The fixed core of a drone's outrunner motor stands on the pod's flat face, taken as z = 0, which has a 28 mm locating bore 1.5 mm deep and passes four M4 screws from below on a 34 mm circle. It carries a stator of 44 mm bore from z = 7.5 to 25.5 and two 12 × 24 × 6 bearings, from z = −1.3 and from z = 21, with a loose spacer between their outer rings; the turning bell leaves room up to z = 29.5, except within a 9.6 mm radius, where its hub comes down to 27.8. Lift of 157 N pulls the bearings upward, the stator reacts with up to 6 N m and heats the piece, and 9,000 are needed a year.

The air gap and the bearings depend on one thing: locating spigot, stator seat and bearing bore must share an axis. Turning all three in one chucking gives that. Aluminium 6061-T6 is light and leads the stator's heat into the pod.

Both bearings go in from below, against a lip of 21 mm bore at the top. Lift passes from the lower ring through the spacer to the upper ring and the lip, so the bore needs no clip. The bore is 23.982 mm, 0.018 under the bearing, because aluminium grows more than steel and a free fit would loosen when hot.

A 47 mm rim above the seat stops the stator, which is bonded on from below. The M4 threads are 9.5 mm deep. At their 17 mm radius the peak torque is 6 / 0.017 = 353 N, shared by four screws. Four 6 mm holes between them save weight.

CAD program (build123d, mm):

```python
"""Stator post. The pod's flat face, z = 0 in the brief, lies at z = 11.5 here."""

from math import radians, tan
from build123d import *

PITCH = {2: 0.4, 3: 0.5, 4: 0.7, 5: 0.8, 6: 1}
POD_TOP = 11.5
MOTOR_SCREW_R = 17
SPIGOT_D, SPIGOT_Z = 28, 10
POST_D, POST_RIM_D, POST_TOP = 44, 47, 40
BEARING_D = 24
BEARING_W = 6
BEARING_LIP_D = 21
BEARING_Z = (10.2, 32.5)
SEAT_D = BEARING_D - 0.018
STATOR_Z = (19, 37)
GLUE_GAP = 0.06
LIGHTENING_R, LIGHTENING_D = 17.5, 6


def slope(angle):
    return tan(radians(angle))


def edges_of(points):
    return list(zip(points, points[1:] + points[:1]))


def anticlockwise(points):
    return points if sum(a[0] * b[1] - a[1] * b[0] for a, b in edges_of(points)) > 0 else points[::-1]


def outline(points, radius=0, plane=Plane.XY):
    with BuildSketch(plane) as sketch:
        Polygon(*anticlockwise(points), align=None)
        if radius:
            fillet(sketch.vertices(), radius)
    return sketch.sketch


def spun(profile, plane=Plane.XY, mode=Mode.ADD, arc=360):
    """A profile of (radius, height) revolved about the plane's normal."""
    return add(plane.location * revolve(outline(profile, plane=Plane.XZ), Axis.Z, arc, mode=Mode.PRIVATE), mode=mode)


def peg(at, d, z0, z1, draft=0, plane=Plane.XY, mode=Mode.ADD):
    """A round boss of diameter d at z0 that narrows toward z1."""
    return spun([(0, z0), (d / 2, z0), (d / 2 - abs(z1 - z0) * slope(draft), z1), (0, z1)], Plane(plane.location * Pos(*at)), mode)


def hole(at, d, z0, z1, draft=0, plane=Plane.XY):
    return peg(at, d, z0, z1, draft, plane, Mode.SUBTRACT)


def tapped_hole(at, d, z0, way, thread, drilled, plane=Plane.XY):
    """A blind thread with its core hole and the drill's point."""
    core = (d - PITCH[d]) / 2
    steps = [(0, 0), (d / 2, 0), (d / 2, thread), (core, thread), (core, drilled), (0, drilled + core * slope(20))]
    return spun([(r, z0 + way * z) for r, z in steps], Plane(plane.location * Pos(*at)), Mode.SUBTRACT)


spigot, seat, bore = (SPIGOT_D - GLUE_GAP) / 2, (POST_D - GLUE_GAP) / 2, SEAT_D / 2
shoulder = BEARING_Z[1] + BEARING_W
with BuildPart() as post:
    spun([(bore + 0.3, SPIGOT_Z + 0.2), (spigot - 0.3, SPIGOT_Z + 0.2), (spigot, SPIGOT_Z + 0.5), (spigot, POD_TOP), (seat - 0.5, POD_TOP), (seat, POD_TOP + 0.5),
          (seat, STATOR_Z[1]), (POST_RIM_D / 2, STATOR_Z[1]), (POST_RIM_D / 2, POST_TOP), (BEARING_LIP_D / 2, POST_TOP), (BEARING_LIP_D / 2, shoulder), (bore, shoulder), (bore, SPIGOT_Z + 0.5)])
    with PolarLocations(LIGHTENING_R, 4, 45):
        hole((0, 0), LIGHTENING_D, SPIGOT_Z, POST_TOP)
    with PolarLocations(MOTOR_SCREW_R, 4):
        tapped_hole((0, 0), 4, POD_TOP, 1, 9.5, 12)

result = post.part
```
